A calcium fluoride window, 55 x 4 mm, has to sit in a steel vacuum flange without feeling it. Your part carries the window and is part of the vacuum wall.

Datum: the foot's vacuum-side face, height 0. The flange offers a 59 mm register, 2 mm deep, with a shoulder at height 2 and a 56 mm bore above. The joint there must be flush, tight and free of trapped gas. The window is soldered on by a face band 53.6 x 48.6; its underside lies at 8.3, over a solder ring 0.3 thick that needs centring. Keep melt out of the view, which is at least 42 mm.

Air pushes the window toward the foot with 240 N. The crystal grows by 21 ppm/K, the flange by about 16.5. The solder freezes at 287 °C and bakes reach 200 °C. Flange strain must not reach the crystal. We need 300 a year.

The crystal outgrows steel by 4.5 ppm/K, so a stiff seat would strain it as the solder cools. The seat is therefore only 0.25 mm thick and gives with the window.

A neck of the same wall, 53.6 outside, joins it to the foot. It is 6 mm long, three times the 2 mm over which bending fades in such a tube, and it stands 1.2 mm off the flange. The air load adds 240 / (π × 53.35 × 0.25) = 5.7 MPa along it, before bending.

The foot, 58.95 across and 2 mm thick, is laser welded from the vacuum side, so the slip fit traps no gas. On the seat a dam 0.25 high and 48.4 across centres the solder ring and holds back the melt. It stays 0.05 mm short of the crystal.

It is turned in 316L from heavy tube, thinned last on a plug, and its seat is plated with nickel and gold for solder without flux.

CAD program (build123d, mm):

```python
"""Sleeve."""

from build123d import *

CORNER_R = 0.5
VIEW_D = 47.8
SLEEVE_WALL = 0.25  # neck and seat
NECK_D = 53.6  # also the outside of the solder band
SEAT_H = 8
DAM_D = 48.4  # centres the solder ring and keeps the melt out of the view
DAM_H = 0.25  # the thinnest that the joint can get
DAM_R = 0.1
FOOT_D = 59  # register in the flange
FOOT_T = 2
FOOT_PLAY = 0.05
FOOT_CHAMFER = 0.3
FOOT_FLARE = 1.5
NECK_BORE = NECK_D - 2 * SLEEVE_WALL
NECK_TOP = SEAT_H - SLEEVE_WALL
SLEEVE_H = SEAT_H + DAM_H
FOOT_R = (FOOT_D - FOOT_PLAY) / 2


def corners(sketch, *points):
    """The corners of a half section at the given (radius, height)."""
    return [sketch.vertices().sort_by_distance(point)[0] for point in points]


with BuildPart() as sleeve:
    # Weld foot, neck, window seat and solder dam
    with BuildSketch(Plane.XZ) as section:
        Polygon((NECK_BORE / 2 + FOOT_FLARE, 0), (FOOT_R, 0), (FOOT_R, FOOT_T), (NECK_D / 2, FOOT_T),
                (NECK_D / 2, SEAT_H), (DAM_D / 2, SEAT_H), (DAM_D / 2, SLEEVE_H), (VIEW_D / 2, SLEEVE_H),
                (VIEW_D / 2, NECK_TOP), (NECK_BORE / 2, NECK_TOP), (NECK_BORE / 2, FOOT_FLARE), align=None)
        chamfer(corners(section, (FOOT_R, FOOT_T)), FOOT_CHAMFER)
        fillet(corners(section, (NECK_D / 2, FOOT_T), (NECK_BORE / 2, NECK_TOP)), CORNER_R)
        fillet(corners(section, (DAM_D / 2, SEAT_H)), DAM_R)
    revolve(axis=Axis.Z)

result = sleeve.part
```
